- Closes the top of a 6 m boat hull and frames its cargo bay.
- Datum: centreline, mid-length, and the hull's top edge.
- Hull edge: ASA, 5.97 x 1.59 m, pointed at the bow. Both shells vary by a few millimetres, and the joint must take that up.
- Bay rim: a closed line 4.2 x 1.1 m, 205 mm up, level all round, where a gasket strip is bonded. Two 38 kg doors rest on it.
- Service lids: one 305 x 274 mm, 2,375 mm forward; one 497 x 319 mm, 2,730 mm aft. Hands and tools must pass under both.
- Outer panels and the aft lid: 121 M6 screws, no access from below.
- Bow cleat: two M10 studs, 48 mm apart fore and aft, about 2,940 mm forward on the centreline.
- Stern fittings, each with a hole through the deck: camera pod, 20 mm, on the centreline, 2,430 mm aft; light, 8 mm, 60 mm to port, 2,540 mm aft; antenna, 14 mm, 441 mm to port, 2,362 mm aft; stop button, 48 mm, 430 mm to starboard, 2,480 mm aft.
- Sun, frost, salt water; scratches must not show another colour.
- 10 a year.

At ten a year, a shell this size suits vacuum forming from one ASA sheet, to a 13 mm wall. The colour goes right through, and the deck expands with the ASA hull. A hollow tool shapes the outer face, because the panels lie on that side.

The skirt laps the hull by 35 mm like a box lid, with 1.5° of draft. The gap for adhesive is 5 mm at the skirt's edge and narrows to 2.5 mm at the hull's top edge, to under 2 mm there at bow and stern, and to 0.8 mm at the aft corners. So it takes up a hull that is only about 2.5 mm too long or 3 mm too wide for its deck. Two shells that are each 3 mm out, one over and one under, differ by 6 mm: as drawn, the joint misses that need. Try each pair dry, and plane the outside of the hull's 18 mm wall where they touch.

Near the bay's ends the deck is almost flat. Trimmed level there, it would run out to a feather, so it turns up into a lip 4 mm below the rim. The trim then leaves a usable edge.

The 121 screw holes are tapped M6 straight into the 13 mm wall, about two diameters deep. The service openings, up to 225 x 210 and 380 x 210 mm, have 44.5 mm corners, so one hole saw cuts them in a jig.

The part in CadQuery (millimetres):

```python
"""Deck. The bow points to -y and port is +x; the hull's top edge lies at z = 1095. The moulding line is the deck's inner face."""

import math
import cadquery as cq

SHEER = 1095
RIM = 1300
DECK_WALL = 13
LAP, LAP_DRAFT, KNUCKLE = 35, 1.5, 20  # the deck turns into the lap within KNUCKLE above and below the hull's top edge
SKIRT = SHEER - LAP
BOND, SNUG = 0.2, 0.05  # glue line, and bedding under screwed parts, on curved faces
DECK = ((SHEER, 1152, 1195, RIM), (
    ((0, -3034), (0, -3008), (0, -2861), (0, -2168)),
    ((106, -2900), (104, -2878), (88, -2661), (50, -2158)),
    ((256, -2670), (252, -2653), (201, -2405), (130, -2087)),
    ((446, -2282), (438, -2269), (317, -2053), (237, -1907)),
    ((622, -1883), (611, -1871), (436, -1668), (368, -1585)),
    ((740, -1234), (729, -1227), (548, -1116), (492, -1082)),
    ((783, -378), (771, -378), (598, -389), (558, -390)),
    ((798, 407), (784, 403), (599, 358), (546, 346)),
    ((801, 1214), (788, 1205), (600, 1076), (548, 1034)),
    ((789, 1962), (777, 1945), (599, 1699), (517, 1587)),
    ((768, 2627), (756, 2597), (586, 2166), (470, 1857)),
    ((716, 2981), (703, 2945), (545, 2492), (358, 1958)),
    ((384, 2989), (379, 2960), (327, 2663), (208, 2021)),
    ((0, 2996), (0, 2967), (0, 2804), (0, 2050))))
PANEL_T = 2.28
PANEL_LOW = SHEER + 10
CAP_LOW = SHEER + 3
PANEL_IN = DECK_WALL + SNUG  # a panel's faces, measured from the moulding line
PANEL_OUT = PANEL_IN + PANEL_T
TAPE_T = 3
PANEL_SCREW = 6
FORE_SCREWS = ((352, -1745), (330, -1806), (308, -1865), (285, -1924), (259, -1985), (231, -2048), (199, -2116), (196, -2181), (197, -2246), (198, -2312), (200, -2381),
               (204, -2447), (212, -2508), (240, -2540), (278, -2506), (316, -2460), (354, -2408), (530, -1976), (486, -2007), (437, -2010), (393, -1958), (372, -1890), (360, -1822))
FORE_SCREW_ROW = (-2350, -1915, 8, PANEL_LOW + 17)  # along the lower edge: from y, to y, how many, z
AFT_SCREWS = ((418, -1618), (430, -1700), (444, -1769), (463, -1829), (499, -1863), (546, -1828), (585, -1781))
AFT_SCREW_ROW = (-1715, -1445, 5, PANEL_LOW + 32)  # the aft side panels lie on foam tape, TAPE_T thick, which alone holds them aft of these screws
BOW_SCREWS = ((68, -2566), (293, -2566), (250, -2622), (203, -2680), (150, -2738), (95, -2792), (30, -2842))
BOW_MID_SCREW, CAP_SCREW_ROW = -2586, (-2855, -2650, 4, CAP_LOW + 15)
HATCH_SEAL = 2  # the squeezed foam under a lid
HATCH_HOLE, HATCH_HOLE_Y = (155, 225, 210), -2385  # the opening under the lid: its width fore and aft, and its length
HATCH_CORNER, HATCH_CUT = 44.5, 45  # a hole saw's radius, and the depth of cut that clears the deck's crown
STERN_HATCH_Y, STERN_HOLE, STERN_SEAL, STERN_SCREWS = 2730, (380, 380, 210), 24, 12
STERN_HATCH = ((0, -160), (120, -158), (225, -112), (260, 0), (225, 112), (120, 158), (0, 160))
CLEAT_Y = -2940
CLEAT_STUDS = 48
CLEAT_STUD = (10, 52)
POD_Y = 2430
LIGHT_Y = 2540
LIGHT_LEAD = 60
ANTENNA_FOOT = (441, 2362)
STOP_BUTTON = (-430, 2480)
LIP_DEPTH, LIP_SLOPE, LIP_HEIGHT = 4, 20, 12  # so far under the rim the deck turns up, and does not run out to a feather at its ends


def spread(first, last, count):
    return [first + (last - first) * k / (count - 1) for k in range(count)]


def blend(rows, u):
    """The point at u on the closed uniform cubic B-spline with these control rows."""
    k, t = math.floor(u), u % 1
    weights = ((1 - t) ** 3, 3 * t ** 3 - 6 * t * t + 4, -3 * t ** 3 + 3 * t * t + 3 * t + 1, t ** 3)
    return [sum(w * rows[(k - 1 + i) % len(rows)][c] for i, w in enumerate(weights)) / 6 for c in range(len(rows[0]))]


def both_sides(half):
    """A port half from centreline to centreline, continued round the starboard side."""
    return [*half, *((-x, y) for x, y in half[-2:0:-1])]


CONTROL_RINGS = [both_sides([row[k] for row in DECK[1]]) for k in range(4)]


def moulding(u, v):
    """The moulding line: u runs round the boat (0 bow, 13 stern), v from the sheer (0) to the rim (1), and straight on beyond.

    About v = 0 it turns through the knuckle into the lap, which is upright but for its draft.
    """
    heights = DECK[0]
    rise = 3 * (heights[1] - heights[0])
    knuckle = KNUCKLE / abs(rise)
    turn = v / knuckle
    along = max(v, 0) if abs(turn) > 1 else knuckle * (3 + 8 * turn + 6 * turn ** 2 - turn ** 4) / 16
    t, lap = min(along, 1), (v - along) * rise
    weights = ((1 - t) ** 3, 3 * t * (1 - t) ** 2, 3 * t * t * (1 - t), t ** 3)
    slopes = (-3 * (1 - t) ** 2, 3 * (1 - t) * (1 - 3 * t), 3 * t * (2 - 3 * t), 3 * t * t)
    points = [(*blend(ring, u), z) for ring, z in zip(CONTROL_RINGS, heights)]
    x, y, z = (sum((w + s * (along - t)) * p[c] for w, s, p in zip(weights, slopes, points)) for c in range(3))
    if not lap:
        return [x, y, z]
    (x0, y0), (x1, y1) = (blend(CONTROL_RINGS[0], u + step) for step in (-1e-3, 1e-3))
    out = abs(lap) * math.tan(math.radians(LAP_DRAFT)) / math.hypot(x1 - x0, y1 - y0)
    return [x + out * (y1 - y0), y - out * (x1 - x0), z + lap]


def skin_point(u, v, off):
    """The point that lies off outside the moulding line, and the outward normal there."""
    p, step = moulding(u, v), 1e-5
    a, b = ([(q - r) / step for q, r in zip(moulding(u + du, v + dv), p)] for du, dv in ((step, 0), (0, step)))
    n = [a[i - 2] * b[i - 1] - a[i - 1] * b[i - 2] for i in range(3)]
    n = [c / math.copysign(math.hypot(*n), b[2]) for c in n]
    return [q + off * c for q, c in zip(p, n)], n


def level(u, off, z):
    """The v at which that skin reaches the height z."""
    v = (z - SHEER) / (RIM - SHEER)
    for _ in range(12):
        here, there = (skin_point(u, w, off)[0][2] for w in (v, v + 1e-3))
        if abs(z - here) < 1e-4:
            break
        v += (z - here) * 1e-3 / (there - here)
    return v


COARSE_GRID = [(u, v, moulding(u, v)) for u in spread(0.05, 12.95, 53) for v in spread(0.02, 0.98, 13)]


def skin_at(off, x=None, y=None, z=None, head=0):
    """The point of a skin that has two given coordinates (to port, if x is sought), and the normal there.

    Where the skin is hollow, the middle of a flat head of that diameter stands a little off it.
    """
    (i, a), (j, b) = [(k, abs(c) if k == 0 else c) for k, c in enumerate((x, y, z)) if c is not None]
    u, v = min(COARSE_GRID, key=lambda g: math.hypot(g[2][i] - a, g[2][j] - b))[:2]
    for _ in range(30):
        p, n = skin_point(u, v, off)
        if math.hypot(p[i] - a, p[j] - b) < 1e-3:
            break
        pu, pv = skin_point(u + 1e-3, v, off)[0], skin_point(u, v + 1e-3, off)[0]
        m = [(q[k] - p[k]) * 1e3 for k in (i, j) for q in (pu, pv)]
        det = m[0] * m[3] - m[1] * m[2]
        u += max(-0.3, min(0.3, ((a - p[i]) * m[3] - (b - p[j]) * m[1]) / det))
        v += max(-0.1, min(0.1, ((b - p[j]) * m[0] - (a - p[i]) * m[2]) / det))
    p, n = cq.Vector(*p), cq.Vector(*n)
    near = [cq.Vector(*skin_point(u, v + step, off)[0]) - p for step in (-0.02, 0.02)]
    p = p + n * max(0, *(q.dot(n) * (head / 2 / q.Length) ** 2 for q in near))
    side = -1 if x is not None and x < 0 else 1
    return cq.Vector(side * p.x, p.y, p.z), cq.Vector(side * n.x, n.y, n.z)


ROUND_BOAT, PATCH = spread(13, 39, 131)[:-1], 10


def strakes(points):
    """The same fair closed curve in several lengths, one for each patch of a shell."""
    points = [cq.Vector(*p) for p in points]
    count = len(points)
    cuts = [*range(0, count, PATCH), count]

    def slope(k):
        return (points[k % count - 2] - points[(k + 2) % count] + (points[(k + 1) % count] - points[k % count - 1]) * 8) * (1 / 12)

    return cq.Wire.assembleEdges([
        cq.Edge.makeSpline([points[k % count] for k in range(a, b + 1)], tangents=[slope(a), slope(b)], parameters=list(range(b - a + 1)), scale=False)
        for a, b in zip(cuts, cuts[1:])])


def skin(off, z0, z1, rings=29):
    """The solid inside the skin that lies off outside the moulding line, from height z0 to z1; its rings lie closest at the knuckle."""
    spans = [(u, level(u, off, z0), level(u, off, z1)) for u in ROUND_BOAT]
    loops = [[skin_point(u, a + (b - a) * t * (0.25 + 0.75 * t), off)[0] for u, a, b in spans] for t in spread(0, 1, rings)]
    for k, z in ((0, z0), (-1, z1)):
        loops[k] = [(x, y, z) for x, y, _ in loops[k]]
    return cq.Solid.makeLoft([strakes(points) for points in loops])


def offset_point(half, u, off):
    """A point off outside the closed plan curve with that half of control points."""
    (x, y), (x1, y1) = blend(both_sides(half), u), blend(both_sides(half), u + 1e-5)
    run = math.hypot(x1 - x, y1 - y)
    return x + off * (y1 - y) / run, y - off * (x1 - x) / run


def drill(body, holes):
    """Cuts holes (place, direction into the piece, diameter, depth) from the body."""
    return body.cut(cq.Workplane().newObject([cq.Solid.makeCylinder(d / 2, depth + 3, at - way * 3, way) for at, way, d, depth in holes]))


def panel_screws(panel):
    """Where a panel's screws bear on it, with the normal there; side panels to port."""
    off = PANEL_OUT + TAPE_T * (panel == "aft")
    plan = lambda points: [skin_at(off, x=x, y=y, head=14) for x, y in points]
    edge_row = lambda row: [skin_at(off, y=y, z=row[3], head=14) for y in spread(*row[:3])]
    if panel == "fore":
        return plan(FORE_SCREWS) + edge_row(FORE_SCREW_ROW)
    if panel == "aft":
        return plan(AFT_SCREWS) + edge_row(AFT_SCREW_ROW)
    if panel == "bow":
        return with_starboard(plan(BOW_SCREWS)) + plan([(0, BOW_MID_SCREW)])
    return with_starboard(edge_row(CAP_SCREW_ROW))


def with_starboard(spots):
    return [*spots, *((cq.Vector(-p.x, p.y, p.z), cq.Vector(-n.x, n.y, n.z)) for p, n in spots)]


def bare_panel_screws():
    """The screws of the panels that lie on the bare deck."""
    return with_starboard(panel_screws("fore")) + panel_screws("bow") + panel_screws("cap")


def stern_screws():
    turn = 2 * len(STERN_HATCH) - 2
    plan = [offset_point(STERN_HATCH, turn * (k + 0.5) / STERN_SCREWS, -2 - STERN_SEAL / 2) for k in range(STERN_SCREWS)]
    return [skin_at(PANEL_OUT + HATCH_SEAL, x=x, y=STERN_HATCH_Y + y) for x, y in plan]


def on_deck(x, y):
    return skin_at(DECK_WALL, x=x, y=y)


def cleat_place():
    p, n = skin_at(PANEL_OUT, x=0, y=CLEAT_Y)
    return cq.Plane(p, (1, 0, 0), n)


def cleat_holes():
    place = cleat_place()
    return [(place.toWorldCoords((0, y, 0)), place.zDir) for y in (-CLEAT_STUDS / 2, CLEAT_STUDS / 2)]


def deck_taps():
    return [(p - n * (PANEL_T + off), -n, PANEL_SCREW, DECK_WALL + 3)
            for screws, off in ((bare_panel_screws(), 0), (with_starboard(panel_screws("aft")), TAPE_T), (stern_screws(), HATCH_SEAL)) for p, n in screws]


def deck_holes():
    upright = [(on_deck(*at)[0] + cq.Vector(0, 0, 3), cq.Vector(0, 0, -1), d, DECK_WALL + 7)
               for at, d in (((0, POD_Y), 20), ((LIGHT_LEAD, LIGHT_Y), 8), (ANTENNA_FOOT, 14))]
    p, n = on_deck(*STOP_BUTTON)
    return [*upright, (p, -n, 48, DECK_WALL + 2), *((p - n * PANEL_T, -n, CLEAR[CLEAT_STUD[0]], DECK_WALL + 6) for p, n in cleat_holes())]


def hatch_templates():
    """For each opening its seat, square to the deck, and on that the centres of its round corners."""
    templates = []
    for y, (fore, aft, length) in ((HATCH_HOLE_Y, HATCH_HOLE), (STERN_HATCH_Y, STERN_HOLE)):
        (p, n), (a, b, c) = on_deck(0, y), (size / 2 - HATCH_CORNER for size in (fore, aft, length))
        templates.append((cq.Plane(p, (1, 0, 0), n), [(-a, -c), (a, -c), (b, c), (-b, c)]))
    return templates


def deck_form(off, low):
    """The solid under the deck's inner or outer face; it ends in a lip that rises past the rim."""
    rise = math.radians(LIP_SLOPE)
    crease = RIM - LIP_DEPTH + off * math.cos(rise / 2)
    foot, top = [], []
    for u in ROUND_BOAT:
        (x, y, _), n = skin_point(u, level(u, off, crease), off)
        run = LIP_HEIGHT / math.tan(max(math.acos(n[2]), rise)) / math.hypot(n[0], n[1])
        foot.append((x, y, crease))
        top.append((x - run * n[0], y - run * n[1], crease + LIP_HEIGHT))
    lip = cq.Solid.makeLoft([strakes(foot), strakes(top)], True)
    return cq.Workplane(obj=skin(off, low, crease)).union(cq.Workplane(obj=lip))


CLEAR = {3: 3.4, 4: 4.5, 5: 5.5, 6: 6.6, 8: 9, 10: 11, 12: 13.5}

deck = cq.Workplane(obj=skin(DECK_WALL, SKIRT, RIM - BOND / 2)).cut(deck_form(0, SKIRT - 5))
deck = drill(deck, deck_taps() + deck_holes())
for seat, corners in hatch_templates():
    deck = deck.cut(cq.Workplane(seat).polyline(corners).close().offset2D(HATCH_CORNER).extrude(HATCH_CUT, both=True))

result = deck
```
